Air and dirt rise from a robot vacuum's floor slot, 66 × 11 mm, to its dust bin through this part, under a suction of 2,000 Pa. Taking the slot's centre as origin, x rearward and z from the tops of two screw bosses for 2.2 mm screws at y ±39.5, a soft seal round the slot stands 0.4 mm above z 0; the battery's face is at x −8.3, the bin's front wall is at x 9.8 and leans 3° forward as it rises, its inlet spans y ±21 and z 23.8 to 37.8, and a 3 mm foam gasket between must be squeezed by a quarter. The wall of the bin's well has an opening that this part has to fill, 72 mm wide at the foot and 55.4 mm at z 43.3; 60,000 are needed a year.

Only 18 mm lie between battery and bin, so the duct is a flat, upright box. Its front is at x −7.3, 1 mm from the battery, and its rear face keeps 2.25 mm from the bin and leans with it, so the gasket is squeezed evenly.

The sides taper from 69.6 mm at the foot to about 54 mm at the top. They follow the opening in the well and leave 1.2 mm a side at the foot and 0.6 mm at the top. The top front edge is rounded by 9 mm to turn the air towards the port, which has the same 42 × 14 mm as the bin's inlet.

Walls of 1.8 mm, and 2.1 mm at the sides, are enough: 2,000 Pa on the front wall is about 5 N. A flange 2 mm thick takes the two screws and presses the foot 0.4 mm into the seal.

It is injection moulded in ABS. The open foot lets the core out downwards, and one slide forms the port.

The model, in FreeCAD:

```python
"""Suction duct. The floor slot's centre is at x = -41.3, y = 0; the tops of the screw bosses are at z = 20.2."""

import math

import FreeCAD as App
import Part
from FreeCAD import Vector

MOUTH_X = -41.3
MOUTH = (11, 66)
BIN_X = (-31.5, 75.5)
BIN_Z = (20, 70)
BIN_TAPER = 3
INLET = (-21, 21, 44, 58)
GASKET_GAP = 2.25
RISER_Z, RISER_SCREW = (20.2, 63), 39.5
SIDES = (-1, 1)


def lean(height, draft):
    return height * math.tan(math.radians(draft))


def prism(points, direction):
    """The polygon through the points, extruded along the direction."""
    return Part.Face(Part.makePolygon(points + points[:1])).extrude(direction)


def slot(length, width, z0, z1):
    """A slot along y, centred on the mouth."""
    r, y = width / 2, (length - width) / 2
    left, right = MOUTH_X - r, MOUTH_X + r
    edges = [
        Part.LineSegment(Vector(right, -y, z0), Vector(right, y, z0)).toShape(),
        Part.Arc(Vector(right, y, z0), Vector(MOUTH_X, y + r, z0), Vector(left, y, z0)).toShape(),
        Part.LineSegment(Vector(left, y, z0), Vector(left, -y, z0)).toShape(),
        Part.Arc(Vector(left, -y, z0), Vector(MOUTH_X, -y - r, z0), Vector(right, -y, z0)).toShape(),
    ]
    return Part.Face(Part.Wire(edges)).extrude(Vector(0, 0, z1 - z0))


def port_prism(port, x0, x1):
    y0, y1, z0, z1 = port
    box = Part.makeBox(x1 - x0, y1 - y0, z1 - z0, Vector(x0, y0, z0))
    corners = [e for e in box.Edges if e.BoundBox.XLength > (x1 - x0) / 2]
    return box.makeFillet(3, corners)


def riser_body(t):
    foot, top = RISER_Z[0] - t, RISER_Z[1] - t
    front = MOUTH_X - MOUTH[0] / 2 - 1.8 + t

    def rear(z):
        return BIN_X[0] - GASKET_GAP - lean(z - BIN_Z[0], BIN_TAPER) - t

    body = prism([
        Vector(front, -40, foot),
        Vector(rear(foot), -40, foot),
        Vector(rear(top), -40, top),
        Vector(front + 0.5, -40, top),
    ], Vector(0, 80, 0))
    corner = Vector(front + 0.5, 0, top)
    body = body.makeFillet(9 - t, [e for e in body.Edges if (e.CenterOfMass - corner).Length < 0.01])

    wide, narrow = MOUTH[1] / 2 + 1.8 - t, INLET[1] + 6 - t
    sides = prism([
        Vector(-60, -wide, foot),
        Vector(-60, wide, foot),
        Vector(-60, narrow, top + 1),
        Vector(-60, -narrow, top + 1),
    ], Vector(40, 0, 0))
    return body.common(sides)


riser = riser_body(0)
riser = riser.fuse(slot(2 * RISER_SCREW + 7, 7, RISER_Z[0], RISER_Z[0] + 2)).removeSplitter()
riser = riser.cut(riser_body(1.8))
riser = riser.cut(port_prism(INLET, -39, -30))
for side in SIDES:
    riser = riser.cut(Part.makeCylinder(2.5 / 2, 2, Vector(MOUTH_X, side * RISER_SCREW, RISER_Z[0])))

result = riser.removeSplitter()
Part.show(result)
```
